A roller table has 19 rollers at 143 mm pitch, and each end of each roller needs a bracket. That makes 38 per machine, or 2,280 a year.

The bracket stands on a flat aluminium face 40 mm wide, with a hole for an M8 screw in its middle. Take that hole's axis and the face as datum. The roller's fixed axle ends 46 mm toward the table's middle and 113 mm up. Its end is flat, with an M8 thread 18 mm deep.

On one side, a 20 mm shaft runs along the table, 107 mm above the face and straight over the hole. Panels slide over at 140 mm, so stay below that, and within 60 mm along the table. At two of the rollers, an arm of the side fence also reaches over the shaft, to 31 mm inboard, with its underside at 138.1 mm. On the table's other side there is no shaft, and the face is the slotted end of a 40 x 40 mm post.

On the shaft's side, drive belts pull the axle along the table with about 195 N, all day. In some gaps between rollers the belts dip steeply, and a roller between two dips is pulled down with about 370 N instead. A panel adds 100 N downward. The air is full of wood dust.

At 2,280 a year a mould is worthwhile, and PA6 with 30% glass is stiff enough for a lasting load.

The shaft over the screw dictates a boot shape: a low foot 36 mm high, and an upright that stands 30 to 46 mm inboard. The axle screw's head, 8 mm high, still clears the shaft. The top ends at 138 mm, 2 mm under the panels. The fence's two arms reach 1 mm over the upright, and would clear a square edge by only 0.3 mm, which moulding tolerance and damp can use up. The upright's top edge therefore has a 2 mm chamfer on the shaft's side, which leaves 1.3 mm under the arms.

The belts' pull tips the bracket with 195 x 0.113 = 22 N m. Over half of the 50 mm sole, that lifts the one foot screw with about 0.9 kN. The greatest downward load, 370 + 100 = 470 N, hangs 26 mm beyond the face's edge, and lifts the screw with 470 x 26 / 20 = 611 N, which is less. The seat under its head is therefore 5.5 mm thick, and two 2 mm ribs tie it to the instep. I estimate 34 MPa there, to be tested.

Elsewhere the walls are 3.5 mm, but for the sole, which the draft thins to 2.7 mm at the hollow's mouth. The hollow opens toward the roller, with 1° of draft, so one core forms it. A boss backs the axle.

The part in FreeCAD (millimetres):

```python
"""Roller bracket."""

import FreeCAD as App
import Part
from FreeCAD import Vector
from math import radians, tan

CLEAR = {4: 4.5, 5: 5.5, 6: 6.6, 8: 9, 10: 11, 12: 13.5, 16: 17.5, 20: 22}
BAR = 40  # width of the aluminium face
TABLE_TOP = 1060
RAIL_TOP = 920
ROLLER_D = 54
ROLLER_Z = TABLE_TOP - ROLLER_D / 2
BOOT_W, BOOT_REACH, BOOT_T, BOOT_FOOT_H, BOOT_TOE_R = 50, 46, 16, 36, 9
BOOT_WALL, BOOT_DRAFT, BOOT_BOSS, BOOT_SEAT, BOOT_CHAMFER = 3.5, 1, 16, 5.5, 2
BOOT_RIB_T, BOOT_RIB_GAUGE, BOOT_RIB_END, BOOT_RIB_DRAFT, BOOT_RIB_R = 2, 22, 22, 0.5, 1
BOOT_WELL = [(7.2, BOOT_SEAT), (8.2, 60)]  # the way of its screw's head
PX = Vector(1, 0, 0)
PY = Vector(0, 1, 0)
PZ = Vector(0, 0, 1)


def slab(corners, half):
    """A prism from (x, z) corners that reaches half its width to each side of the middle."""
    points = [Vector(x, -half, z) for x, z in corners]
    return Part.Face(Part.makePolygon(points + points[:1])).extrude(PY * (2 * half))


def moved_in(corners, distance):
    """The (x, z) corners of an anticlockwise polygon with its sides moved inward."""
    points = [Vector(x, 0, z) for x, z in corners]
    moved = []
    for i, point in enumerate(points):
        before = (point - points[i - 1]).normalize().cross(PY)
        after = (points[(i + 1) % len(points)] - point).normalize().cross(PY)
        corner = point + (before + after) * (distance / (1 + before.dot(after)))
        moved.append((corner.x, corner.z))
    return moved


AXLE_UP = ROLLER_Z - RAIL_TOP


def upright_wire(x, r):
    """The upright's outline across x, round about the axle."""
    low_left, low_right = Vector(x, -r, -AXLE_UP), Vector(x, r, -AXLE_UP)
    left, right = Vector(x, -r, AXLE_UP), Vector(x, r, AXLE_UP)
    return Part.Wire([
        Part.LineSegment(low_left, low_right).toShape(),
        Part.LineSegment(low_right, right).toShape(),
        Part.Arc(right, Vector(x, 0, AXLE_UP + r), left).toShape(),
        Part.LineSegment(left, low_left).toShape(),
    ])


def boot_body(inset=0):
    """The roller bracket's solid form, or with an inset its hollow; it is drawn from the mould along x."""
    toe, high, shin, sole = -BAR / 2 + 1, BOOT_FOOT_H, BOOT_REACH - BOOT_T, inset and tan(radians(BOOT_DRAFT))
    r = BOOT_W / 2 - inset
    end = toe - 1
    body = Part.makeLoft([
        upright_wire(BOOT_REACH, r),
        upright_wire(end, r - (BOOT_REACH - end) * tan(radians(BOOT_DRAFT))),
    ], True, True)

    corners = [(toe, -sole * toe), (2 * BOOT_REACH, -sole * 2 * BOOT_REACH), (2 * BOOT_REACH, 2 * AXLE_UP), (shin, 2 * AXLE_UP), (shin, 2.2 * high), (shin / 2, high), (toe, high - 3)]
    side = slab(moved_in(corners, inset), BOOT_W)
    bends = [e for e in side.Edges
             if abs(e.CenterOfMass.y) < 1 and 0 < e.CenterOfMass.x < BOOT_REACH and e.CenterOfMass.z < AXLE_UP]
    side = side.makeFillet(10 + inset, bends)

    body = body.common(side).removeSplitter()
    # the toe's edges, without the one on the sole
    tip = [e for e in body.Edges
           if abs(e.CenterOfMass.x - toe - inset) < 0.01 and e.CenterOfMass.z > high / 4]
    return body.makeFillet(BOOT_TOE_R - inset, tip)


def boot_hollow():
    """Two ribs tie the screw's raised seat to the instep, so that the belts' pull doesn't bend the sole."""
    edge = BOOT_WELL[1][0]
    thin = BOOT_RIB_T / 2
    thick = thin + (BOOT_RIB_END + BAR / 2) * tan(radians(BOOT_RIB_DRAFT))
    ribs = []
    for y in (-BOOT_RIB_GAUGE / 2, BOOT_RIB_GAUGE / 2):
        outline = Part.makePolygon([
            Vector(-BAR / 2, y - thick, 0),
            Vector(BOOT_RIB_END, y - thin, 0),
            Vector(BOOT_RIB_END, y + thin, 0),
            Vector(-BAR / 2, y + thick, 0),
            Vector(-BAR / 2, y - thick, 0),
        ])
        ribs.append(Part.Face(outline).extrude(PZ * AXLE_UP))
    hollow = boot_body(BOOT_WALL).cut(ribs).removeSplitter()

    seat = slab([(-BAR / 2, 0), (BOOT_REACH - BOOT_T, 0), (edge, BOOT_SEAT), (-BAR / 2, BOOT_SEAT + (edge + BAR / 2) * tan(radians(BOOT_DRAFT)))], BOOT_RIB_GAUGE / 2)
    hollow = hollow.cut(seat).removeSplitter()

    roots = [e for e in hollow.Edges
             if -BAR / 2 < e.CenterOfMass.x < BOOT_RIB_END - 0.1
             and abs(abs(e.CenterOfMass.y) - BOOT_RIB_GAUGE / 2) < BOOT_RIB_T]
    return hollow.makeFillet(BOOT_RIB_R, roots)


def make_roller_bracket():
    """A boot that is hollow toward the roller. Its screw goes down through the instep onto a seat between two ribs, and the axle is screwed against the boss."""
    shin, deep = BOOT_REACH - BOOT_T, BOOT_T - BOOT_WALL
    crown = AXLE_UP + BOOT_W / 2 - BOOT_T * tan(radians(BOOT_DRAFT))  # the upright's top on the shaft's side

    # the chamfer under the fence's arms
    chamfer = slab([(shin - 1, crown - BOOT_CHAMFER - 1), (shin + BOOT_CHAMFER + 1, crown + 1), (shin - 1, crown + 1)], BOOT_W)
    bracket = boot_body().cut(chamfer).cut(boot_hollow())

    boss = Part.makeCone(BOOT_BOSS / 2 + 0.2, BOOT_BOSS / 2, deep, Vector(shin + BOOT_WALL, 0, AXLE_UP), PX)
    bracket = bracket.fuse(boss).removeSplitter()

    axle_hole = Part.makeCone(CLEAR[8] / 2, CLEAR[8] / 2 + 0.2, BOOT_T, Vector(shin, 0, AXLE_UP), PX)
    (low_r, low), (high_r, high) = BOOT_WELL
    well = Part.makeCone(low_r, high_r, high - low, Vector(0, 0, low), PZ)
    screw_hole = Part.makeCylinder(CLEAR[8] / 2, BOOT_SEAT)
    return bracket.cut(axle_hole).cut(well).cut(screw_hole).removeSplitter()


result = make_roller_bracket()
Part.show(result)
```
